- Carries one corner of a dock's lid on its hinge pin, through a 90° swing.
- Datum: the pin's axis; x along the lid, z toward its open side.
- Fork on the dock: 24.6 mm between its ears, pin 6 mm.
- Bushes, chosen already: two, 6 × 8 mm, 7 mm deep in the bore, with flanges 12 mm across and 1 mm thick.
- Lid: a 2 mm steel sheet, top face at z 4, starting at x 12. It has M5 threads at x 28 and 52, and 4.4 mm holes at x 18 and 40.
- Load: about 130 N in normal running. If the drive stalls at its full 500 N against a frozen lid, 410 N pulls the leaf off the sheet.
- Outdoors, salt and rain, 16,000 a year.

At 16,000 a year a die-cast A380 leaf gets knuckle, plate and locating pegs in one shot; only the bore, drilled and reamed to 8 mm, and the bushes' seats are machined.

The knuckle has a 7 mm radius. Its bush seats stand 22 mm apart, so with two 1 mm flanges it fills 24 of the fork's 24.6 mm. Elsewhere the leaf is 21 mm wide and drafted.

A 4 mm plate lies on the sheet out to x 60. Two tapered 4 mm pegs place it in the sheet's holes, and two M5 screws hold it.

The weak section is at the first screw. In normal running 130 × 28 = 3,640 N mm over 39 mm³ gives 93 MPa. A stall at full thrust gives 410 × 28 / 39, about 300 MPa, well over the alloy's yield of some 160 MPa. So the drive must be held to about half its thrust when it opens a shut lid.

The part in FreeCAD (millimetres):

```python
"""Hinge leaf."""

import math
import FreeCAD as App
import Part
from FreeCAD import Vector

SPAR_Z = 2
SPAR_T = 2
SPAR_TOP = SPAR_Z + SPAR_T
BUSH_D = 8
KNUCKLE_W = 22
KNUCKLE_R = 7
LEAF_T = 4
LEAF_SCREWS = [Vector(x, 0, SPAR_TOP + LEAF_T) for x in (28, 52)]
LEAF_PEGS, PEG_D = [Vector(x, 0, SPAR_TOP) for x in (18, 40)], 4  # they place the leaf on the lid's steel sheet, whose top is SPAR_TOP


def peg(place, d, deep, draft):
    """A round boss or hole down from place: d across at the top, narrowing by draft degrees."""
    tip = d / 2 - deep * math.tan(math.radians(draft))
    return Part.makeCone(d / 2, tip, deep, place, Vector(0, 0, -1))


def barrel(d, width):
    """A cylinder on the hinge axis, centred on the leaf."""
    return Part.makeCylinder(d / 2, width, Vector(0, -width / 2, 0), Vector(0, 1, 0))


top = SPAR_TOP + LEAF_T

knuckle = barrel(2 * KNUCKLE_R, KNUCKLE_W)
knuckle.rotate(Vector(0, 0, 0), Vector(0, 1, 0), -45)  # the seam goes inside the leaf
points = [(0, 0), (6, -1), (10, SPAR_TOP), (60, SPAR_TOP), (59.8, top), (8, top), (0, KNUCKLE_R - 0.2)]
profile = Part.makePolygon([Vector(x, -KNUCKLE_W / 2, z) for x, z in points + points[:1]])
plate = Part.Face(profile).extrude(Vector(0, KNUCKLE_W, 0))
leaf = knuckle.fuse(plate).removeSplitter()

# both sides slope in from a ridge at the height of the hinge axis
ridge = KNUCKLE_W / 2 - 0.5
reach = 20
edge = ridge - 0.03 * reach
section = [(ridge, 0), (edge, reach), (-edge, reach), (-ridge, 0), (-edge, -reach), (edge, -reach)]
outline = Part.makePolygon([Vector(-20, y, z) for y, z in section + section[:1]])
leaf = leaf.common(Part.Face(outline).extrude(Vector(100, 0, 0)))

# seats of the bushes' flanges
leaf = leaf.fuse(barrel(12.5, KNUCKLE_W)).removeSplitter()
leaf = leaf.cut(barrel(BUSH_D, 2 * KNUCKLE_W))

leaf = leaf.cut([peg(p, 6, LEAF_T, 3) for p in LEAF_SCREWS])
leaf = leaf.fuse([peg(p, PEG_D, SPAR_T, 3) for p in LEAF_PEGS])

result = leaf.removeSplitter()
Part.show(result)
```
